This piece of a thin servo carries the motor, gear pins, lower output bearing and angle sensor, between a cover at z = 0 and a lid at z = −6.6 mm. It passes a 23.9 × 8.3 mm opening; x runs from its middle.

On the centre line it locates a 7.96 mm motor at x = −6.575 (face at −1.6, boss 2.99 × 0.6), pins of 0.99 and 1.19 mm at −2.45 and 1.75, and, at 6.5, a 6 × 2.3 mm bearing (top −0.4) above a 6.4 mm square sensor (top −3.1). Gear centres hold to 0.02 mm. The lowest wheels on the two pins are 6.62 and 6.77 mm across, with undersides at −0.8 and −0.3. A 6.9 mm wide board lies at −6.3. M1.2 screws pass at (±10.65, ±2.9). The lid is clocked by a crescent tongue, what is left beyond the board's end of a 3.55 mm round at x = 9.4, that rises 0.5 mm into this piece.

The cover's 20.2 × 7.2 mm round-ended room meets the pins 1.8 mm before seating. The output's stop tooth, 3.5 mm in radius and ±13° wide, must halt at ±77° against 177 N. The bearing takes 83 N. Yearly need: 4,000.

The seats must stay true beside thin walls, so the case is milled from 6061-T6, with the seats that set gear centres cut in one set-up.

The 8.05 mm motor bore is wider than the 8 mm case. Windows 3 mm wide remove the feather edges and leave about 0.26 mm of wall beside them. The nearest screw holes stay 0.33 mm from this bore.

Pin holes are 0.02 mm under the pins, for a press fit. The bearing seat is 0.01 mm under, and a 0.4 mm web below the bearing holds inward thrust.

Three posts rise 2.1 mm, so the cover is guided before it reaches the pins at 1.8 mm. The two at the output end have faces level with the output axis. The tooth's edge arrives there at 77 + 13 = 90°, so the same posts are the stops.

Below, a rebate 0.3 mm deep gives the board its ledges.

The model, in build123d:

```python
"""Middle case."""

import math
from collections import namedtuple
from build123d import *

CASE_L, CASE_T, CASE_R = 23.5, 8.0, 1.0
SEAM_Z = -6.6
WINDOW_W = 3.0
WINDOW_Y = 3.85
WINDOW_TOP = -1.2
EDGE = 0.1
LEAD_L = 0.3
LEAD_W = 0.1
SCREW_X = 10.65
SCREW_Y = 2.9
SCREW_CLEAR_D = 1.3
SCREWS = [(x, y) for x in (-SCREW_X, SCREW_X) for y in (-SCREW_Y, SCREW_Y)]
Mesh = namedtuple("Mesh", "module pinion wheel angle shift addendum clearance backlash z face")
MESH = {
    1: Mesh(0.15, 12, 43, 20, 0.4, 0.95, 0.35, 0.024, -0.8, 0.4),  # motor to gear 1, low on the first pin
    2: Mesh(0.15, 12, 44, 20, 0.4, 0.95, 0.35, 0.024, -0.3, 0.4),  # to gear 2, low on the second pin
    3: Mesh(0.15, 14, 42, 25, 0.3, 0.95, 0.2, 0.02, 0.2, 0.6),  # back to gear 3, high on the first pin
    4: Mesh(0.2, 12, 30, 25, 0.2, 0.95, 0.2, 0.02, 0.9, 1.25),  # to gear 4, high on the second pin
    5: Mesh(0.25, 11, 27, 25, 0.4, 0.9, 0.25, 0.02, 2.25, 2.45),  # to the output gear
}
CENTRES = {n: m.module * (m.pinion + m.wheel) / 2 for n, m in MESH.items()}
OUTPUT_X = 6.5
PIN_B_X = OUTPUT_X - CENTRES[5]
PIN_A_X = PIN_B_X - CENTRES[2]
MOTOR_X = PIN_A_X - CENTRES[1]
FIT = 0.01
SLIP = 0.05
PIN_GRIP = 0.02
RING_GRIP = 0.01
BORE_A = 1.0
BORE_B = 1.2
PIN_A_D, PIN_B_D = BORE_A - FIT, BORE_B - FIT
Bearing = namedtuple("Bearing", "bore d width ring z")
LOWER = Bearing(2.0, 6.0, 2.3, 3.15, -2.7)
LOWER_SEAT_D = LOWER.d - RING_GRIP
GEAR_ROOM_L, GEAR_ROOM_W, ROOM_R = 20.2, 7.2, 2.0
POST_H, MOTOR_POST_X, MOTOR_POST_W, STOP_POST_X = 2.1, -8.6, 4.4, 3.4  # three posts guide the cover on before it meets the pins
WHEEL_ROOM_D, BEARING_WAY_D = 7.0, 6.1
DECK_Z, WELL_Z, WELL_END_X = LOWER.z + LOWER.width, -0.9, 3.0
BOSS_HOLE_D, SHAFT_HOLE_D = 3.0, 4.2
PIN_B_Z = -3.5
PIN_LEAD = 0.15
MOTOR_Z = -1.6
MOTOR_BORE_D = 8.05  # with a gap for the adhesive
BAY_W, BAY_TOP = 6.4, -4.1
KEY_X = 9.4
KEY_D = 3.6
POT_W = 6.4
POT_R = 1.6
POT_TOP = -3.1
POT_PLAY = 0.2
BOARD_X1 = 10.35
BOARD_W = 6.9
BOARD_R = 2.95
LEDGE_Z, REBATE_GAP, BOARD_GAP = -6.3, 0.1, 0.15  # the board lies against the ledges of a rebate in the middle case, and clears the lower case
UP = (Align.CENTER, Align.CENTER, Align.MIN)
DOWN = (Align.CENTER, Align.CENTER, Align.MAX)


def level(z):
    return Plane.XY.offset(z)


def strip(x0, x1, width, radius=None):
    """An outline on the case's centre line from x0 to x1, with round ends unless a corner radius is given."""
    with BuildSketch() as outline:
        with Locations(((x0 + x1) / 2, 0)):
            if radius is None:
                SlotOverall(x1 - x0, width)
            elif radius:
                RectangleRounded(x1 - x0, width, radius)
            else:
                Rectangle(x1 - x0, width)
    return outline.sketch


def half_section(corners):
    """The half section of a round piece, from its (radius, height) corners."""
    with BuildSketch(Plane.XZ) as section:
        Polygon(*corners, align=None)
    return section.sketch


def on(z, outline):
    return level(z) * outline


CASE = strip(-CASE_L / 2, CASE_L / 2, CASE_T, CASE_R)
PILOT = strip(-(GEAR_ROOM_L - SLIP) / 2, (GEAR_ROOM_L - SLIP) / 2, GEAR_ROOM_W - SLIP)
MOTOR_POST = strip(-CASE_L / 2, MOTOR_POST_X, MOTOR_POST_W, 0)
STOP_POSTS = strip(STOP_POST_X, OUTPUT_X, CASE_T, 0)
WELL = strip(MOTOR_POST_X, WELL_END_X, GEAR_ROOM_W, ROOM_R)
BAY = strip(MOTOR_X - BAY_W / 2, OUTPUT_X + BAY_W / 2, BAY_W)
KEYWAY = strip(OUTPUT_X, KEY_X + KEY_D / 2, KEY_D)
POT_SEAT = strip(OUTPUT_X - (POT_W + POT_PLAY) / 2, OUTPUT_X + (POT_W + POT_PLAY) / 2, POT_W + POT_PLAY, POT_R + POT_PLAY / 2)
REBATE, BOARD_ROOM = (strip(MOTOR_X - BOARD_R - gap, BOARD_X1 + gap, BOARD_W + 2 * gap, BOARD_R + gap) for gap in (REBATE_GAP, BOARD_GAP))
WINDOWS = [(MOTOR_X, y) for y in (-WINDOW_Y, WINDOW_Y)]


def disc(x, diameter):
    """A circle on the case's centre line."""
    with BuildSketch() as outline:
        with Locations((x, 0)):
            Circle(diameter / 2)
    return outline.sketch


def lead_in(outline, z, way, width=LEAD_W):
    """The flared mouth of a seat that begins at z and runs up (1) or down (-1)."""
    with BuildPart() as flare:
        with BuildSketch(Plane((0, 0, z), (1, 0, 0), (0, 0, way))):
            add(outline)
            offset(amount=width)
        extrude(amount=LEAD_L, taper=math.degrees(math.atan(width / LEAD_L)))
    return flare.part


def posts():
    """What is left of a spigot for the cover: a post at the motor end, and the pair that stops the output gear."""
    with BuildPart() as spigot:
        extrude(PILOT, POST_H)
        chamfer(spigot.edges().group_by(Axis.Z)[-1], LEAD_L)
        extrude(MOTOR_POST + STOP_POSTS, POST_H, dir=(0, 0, 1), mode=Mode.INTERSECT)
    return spigot.part


def pin_hole(diameter, depth):
    """A flat-bottomed hole with a lead-in, from Z = 0 down."""
    r = diameter / 2
    with BuildPart() as hole:
        revolve(half_section([(0, 0), (r + PIN_LEAD, 0), (r, -0.6 * PIN_LEAD), (r, -depth), (0, -depth)]), Axis.Z)
    return hole.part


with BuildPart() as case:
    extrude(CASE, SEAM_Z)
    chamfer(case.edges().group_by(Axis.Z)[0], EDGE)
    add(posts())
    extrude(WELL, WELL_Z, mode=Mode.SUBTRACT)
    extrude(on(DECK_Z, disc(PIN_B_X, WHEEL_ROOM_D)), POST_H - DECK_Z, mode=Mode.SUBTRACT)
    with Locations((OUTPUT_X, 0, LOWER.z)):  # bearing seat, and the way to it between the posts
        Cylinder(LOWER_SEAT_D / 2, LOWER.width, align=UP, mode=Mode.SUBTRACT)
    extrude(on(DECK_Z + LEAD_L, disc(OUTPUT_X, BEARING_WAY_D)), POST_H - DECK_Z, mode=Mode.SUBTRACT)
    add(lead_in(disc(OUTPUT_X, LOWER_SEAT_D), DECK_Z + LEAD_L, -1, (BEARING_WAY_D - LOWER_SEAT_D) / 2), mode=Mode.SUBTRACT)
    add(lead_in(disc(OUTPUT_X, BEARING_WAY_D), POST_H, -1), mode=Mode.SUBTRACT)
    with Locations((MOTOR_X, 0, MOTOR_Z)):
        Cylinder(MOTOR_BORE_D / 2, MOTOR_Z - SEAM_Z, align=DOWN, mode=Mode.SUBTRACT)
    add(lead_in(disc(MOTOR_X, MOTOR_BORE_D), SEAM_Z, 1), mode=Mode.SUBTRACT)
    with Locations(*[(x, y, WINDOW_TOP) for x, y in WINDOWS]):
        Cylinder(WINDOW_W / 2, WINDOW_TOP - SEAM_Z, align=DOWN, mode=Mode.SUBTRACT)
    for outline, top in ((REBATE, LEDGE_Z), (BAY, BAY_TOP), (KEYWAY, BAY_TOP), (POT_SEAT, POT_TOP)):
        extrude(on(SEAM_Z, outline), top - SEAM_Z, mode=Mode.SUBTRACT)
    add(lead_in(POT_SEAT, LEDGE_Z, 1), mode=Mode.SUBTRACT)
    for x, diameter in ((MOTOR_X, BOSS_HOLE_D), (OUTPUT_X, SHAFT_HOLE_D)):
        with Locations((x, 0)):
            Hole(diameter / 2)
    with Locations((PIN_A_X, 0, WELL_Z)):
        add(pin_hole(PIN_A_D - PIN_GRIP, WELL_Z - MOTOR_Z), mode=Mode.SUBTRACT)
    with Locations((PIN_B_X, 0, WELL_Z)):
        add(pin_hole(PIN_B_D - PIN_GRIP, WELL_Z - PIN_B_Z), mode=Mode.SUBTRACT)
    with Locations(*SCREWS):
        Hole(SCREW_CLEAR_D / 2)

result = case.part
```
